The rotor of our servo motor has ten poles in two rows, twenty magnets in all, or 400,000 a year. The rows are offset by 3 degrees to cancel cogging, so each magnet covers one pole over half the length.

It sits on a round steel core, 19 mm across and 54 mm long. Glass tape 0.2 mm thick is wound over all the magnets afterwards. The stator's bore is 27.6 mm, and 0.4 mm of air must remain round the tape.

Each magnet takes its share of 3.8 N m peak torque: 3.8 / 0.0095 / 20 = 20 N along the core's surface. Top speed is 4,500 rpm. Expect the rotor at about 80 C, still to be tested, with opposing fields from the stator at peak current. Torque per ampere matters most, since the drive's current is fixed.

With the current fixed, torque has to come from a strong field, so the magnet is sintered NdFeB, in a 150 C grade to keep a margin over the expected 80 C. It is nickel plated, as this material rusts.

Tape and air leave 27.6 - 2 x (0.4 + 0.2) = 26.4 mm across the magnets. On the 19 mm core that makes them 3.67 mm thick in the middle. The gap from magnet to stator is only 0.6 mm, so most of the magnet's field reaches the teeth. The crown falls 0.1 mm towards its edges.

Each magnet spans 34 of its 36 degrees. The other two leave 0.33 mm between neighbours at the core, so ten go round without jamming. The length is 27 mm, half the core.

The seat is ground to 9.53 mm radius, which leaves 0.03 mm for glue. At peak torque the glue carries 20 / (5.65 x 27) = 0.13 MPa. The section is constant along the length, which suits pressing and grinding.

The model, in CadQuery:

```python
"""Magnet."""

from math import cos, radians, sin
import cadquery as cq

STACK_L = 54
CORE_D = 19
ROTOR_D = 26.4
POLE_ARC = 34
MAGNET_EDGE = 3.6
GLUE = 0.03


def polar(r, angle):
    return r * cos(radians(angle)), r * sin(radians(angle))


stock = 0

seat, edge, half = CORE_D / 2 + GLUE - stock, CORE_D / 2 + MAGNET_EDGE, POLE_ARC / 2
magnet = (
    cq.Workplane("XY")
    .moveTo(*polar(seat, -half))
    .lineTo(*polar(edge + stock, -half))
    .threePointArc((ROTOR_D / 2 + stock, 0), polar(edge + stock, half))
    .lineTo(*polar(seat, half))
    .threePointArc((seat, 0), polar(seat, -half))
    .close()
    .extrude(STACK_L / 4 + stock, both=True)
)

result = magnet
```
